In a weld inspection machine, this piece joins four standing pillars to the exchangeable seat for the part. Take the centre of the pillar pattern as datum. The pillars, 25 mm in diameter, stand at 105 mm to each side and 100 mm to front and rear; each ends in a 13.97 mm spigot, 3 mm high, and an M8 cap screw comes down through its middle. Above stand four blocks, 35 x 70 mm, centred 70 mm to each side, 118 mm in front and 62 mm behind. Each is held by two M8 screws from above, 40 mm apart in depth, that reach 13 mm below its foot. The front left and rear right blocks each have an 8 mm dowel standing 10 mm out below, and another above that enters a round hole in the seat. A sensor amplifier with a back 62 mm wide and 18 mm high hangs on the front edge, centred 100 mm to the right, on two M4 screws 30 mm apart. The seat bears 200 N. Ten a year.

Everything here is position, so I mill one flat plate from 6061 and anodise it: 300 x 430 x 20 mm.

The thickness follows from the pillar joints. From above, a counterbore 8.5 mm deep sinks the M8 head below the surface; from below, a seat 4 mm deep takes the 3 mm spigot. That leaves 7.5 mm of metal under the head. The same 20 mm gives the block screws their full 13 mm of thread and backs the 18 mm amplifier. The width covers the amplifier too, whose right end lies 131 mm from the middle.

The spigot seats are bored to 14 mm, which gives 0.03 mm of play, and have a lead-in, so that the plate drops onto four pillars at once. The eight block threads go right through.

The front left dowel hole is reamed and round, and sets the place. The rear right one is a slot 8.03 mm wide and 10.03 mm long that points at the front left hole, and sets the direction. They lie 228 mm apart, and two round holes would take up almost no error in that distance: an m6 dowel has 0.009 mm of play at most in an H7 hole. The seat ties the two blocks together, so the blocks might then need fitting, and the seat couldn't be exchanged freely. With the slot, the rear right block follows the hole in the seat before the screws are tightened. The corners have 4 mm chamfers.

The part in CadQuery (millimetres):

```python
"""Fixture top. The middle of the pillar pattern lies at x = 0, y = -87; the underside is z = 0, and the front looks to -y."""

import math

import cadquery as cq

PITCH = {3: 0.5, 4: 0.7, 5: 0.8, 6: 1, 8: 1.25, 10: 1.5, 16: 2}
CLEAR = {3: 3.4, 4: 4.5, 5: 5.5, 6: 6.6, 8: 9, 10: 11}
SINK = {3: 6, 4: 8, 5: 9.5, 6: 11, 8: 14}  # counterbores for the heads of cap screws
LEAD_IN = 0.5  # on seats and pilots
DOWEL_LEAD_IN = 0.3
DOWEL_SLOT, DOWEL_SLOT_PLAY = 2, 0.03  # a second dowel's slot: the length of its straight flanks, and its width over the dowel
SPIGOT_L = 3
JIG_L = 430
JIG_TOP = (300, -87, 20)
PILLARS = [(x, JIG_TOP[1] + y) for x in (-105, 105) for y in (-100, 100)]
PILLAR_SPIGOT, PILLAR_SEAT, PILLAR_SINK = 14, SPIGOT_L + 1, 8.5  # a spigot at each end stands in a bored seat
PART_Y = -115  # the middle of the nest
STOOL_PITCH = 40
STOOLS = [(x, PART_Y + y) for x in (-70, 70) for y in (-90, 90)]
STOOL_DOWELS = STOOLS[::3]  # in two blocks that stand across from each other
STOOL_BOLTS = [(x, y + j * STOOL_PITCH / 2) for x, y in STOOLS for j in (-1, 1)]
PART_SENSOR_X = 100
PART_SENSOR_PITCH = 30


def blind_taps(places, d, depth):
    """Blind threads, drilled three pitches deeper."""
    return places.cboreHole(round(d - PITCH[d] + 0.01, 1), d, depth, depth + 3 * PITCH[d])


def hole_and_slot(plate, dowels, d, z):
    """Seats for two dowels: a reamed hole sets the place, and a slot sets the direction and takes up the error in their distance."""
    first, second = dowels
    angle = math.degrees(math.atan2(second[1] - first[1], second[0] - first[0]))
    width = d + DOWEL_SLOT_PLAY
    plate = plate.faces(">Z").workplane(origin=(0, 0, 0)).pushPoints([first]).hole(d)
    plate = (
        plate.faces(">Z").workplane(origin=(0, 0, 0))
        .pushPoints([second])
        .slot2D(DOWEL_SLOT + width, width, angle)
        .cutThruAll()
    )
    for x, y in dowels:
        rim = cq.selectors.BoxSelector((x - d, y - d, z - 0.1), (x + d, y + d, z + 0.1))
        plate = plate.edges(rim).chamfer(DOWEL_LEAD_IN)
    return plate


w, y, t = JIG_TOP
plate = (
    cq.Workplane("XY", origin=(0, y, 0))
    .box(w, JIG_L, t, centered=(True, True, False))
    .edges("|Z").chamfer(4)
    .faces(">Z").workplane(origin=(0, 0, 0))
    .pushPoints(STOOL_BOLTS)
    .hole(8)
    .faces(">Z").workplane(origin=(0, 0, 0))
    .pushPoints(PILLARS)
    .cboreHole(CLEAR[8], SINK[8], PILLAR_SINK)
)

seats = cq.Workplane("XY").pushPoints(PILLARS).circle(PILLAR_SPIGOT / 2).extrude(PILLAR_SEAT)
plate = (
    plate.cut(seats)
    .faces("<Z").edges("%CIRCLE").edges(cq.selectors.RadiusNthSelector(-1))
    .chamfer(LEAD_IN)
)

plate = hole_and_slot(plate, STOOL_DOWELS, 8, t)  # the slot is at the rear right

sensor_places = (
    plate.faces("<Y").workplane(origin=(PART_SENSOR_X, y - JIG_L / 2, t / 2))
    .rarray(PART_SENSOR_PITCH, 1, 2, 1)
)
result = blind_taps(sensor_places, 4, 9)
```
